A robot arm must show from all sides that its drives are live. Lamps sit round its elbow, and this part covers them and spreads their light.

Datum: the elbow's front face, z = 0, and the forearm's axis. The face is Ø112. A round nose of Ø75 stands out of it and runs on through your part. The lamp board lies round the nose, Ø77 to Ø103, with its front at z = 6.6 and screw heads to 8.3. The forearm turns in front, from z = 22 on, and must not touch.

The elbow's zero mark, at one point of the rim, has to be carried forward to the forearm's seam. Expect water jets, weld spatter and 0 to 45 °C. We need 400 a year.

Light has to come through the whole surface, evenly, and the part gets knocked. Milky polycarbonate does both, and a moulding gives the thin, even wall.

It is a shallow cup, Ø111 and 20 mm high, open toward the elbow, with a 2.5 mm wall. Its front stops 2 mm short of the forearm. From the lamp board to the inside of the front there are 10.9 mm, in which the light of single lamps can spread.

The hole in the front is Ø75.6, so it slides over the nose with 0.3 mm all round; silicone at the rim and in that gap holds and seals it. All walls have 1° of draft and pull along the axis, so the mould needs no slides. The outer front edge is rounded to 2 mm. A half-round groove, 1 mm wide at the elbow, runs up the side and carries the zero mark.

The model, in build123d:

```python
"""Light ring."""

import math
from functools import cache
from build123d import *

MOULD_DRAFT = 1
RING_START, RING_END, RING_D, RING_WALL = 90, 110, 111, 2.5
NOSE_D = 75
RING_LINE = 1  # a groove across the ring carries the elbow's zero mark to the forearm's seam


def turned(*steps):
    """A round body about z, through points (diameter, z) of its section."""
    with BuildPart() as part:
        with BuildSketch(Plane.XZ):
            Polygon(*[(d / 2, z) for d, z in steps], align=None)
        revolve(axis=Axis.Z)
    return part.part


def cone(d, start, end):
    """A round pin that widens by the mould's draft from start to end."""
    wide = d + 2 * abs(end - start) * math.tan(math.radians(MOULD_DRAFT))
    return turned((0, start), (d, start), (wide, end), (0, end))


@cache
def light_ring_outside():
    height = RING_END - RING_START
    with BuildPart() as ring:
        add(cone(RING_D - 2 * height * math.tan(math.radians(MOULD_DRAFT)), height, 0))
        fillet(ring.edges().filter_by(GeomType.CIRCLE).sort_by(Axis.Z)[-1], 2)
        add(Pos(-RING_D / 2, 0) * cone(RING_LINE, -1, height), mode=Mode.SUBTRACT)
    return ring.part


@cache
def light_ring_room():
    height, lean = RING_END - RING_START, 2 * math.tan(math.radians(MOULD_DRAFT))
    inner, roof = RING_D - 2 * RING_WALL, height - RING_WALL
    with BuildPart() as room:
        add(cone(inner - lean * roof, roof, -1))
        fillet(room.edges().filter_by(GeomType.CIRCLE).sort_by(Axis.Z)[-1], 0.8)
        add(cone(NOSE_D + 0.6, height, 0))
    return room.part


@cache
def make_light_ring():
    with BuildPart() as ring:
        add(light_ring_outside())
        add(light_ring_room(), mode=Mode.SUBTRACT)
    return ring.part


result = make_light_ring()
```
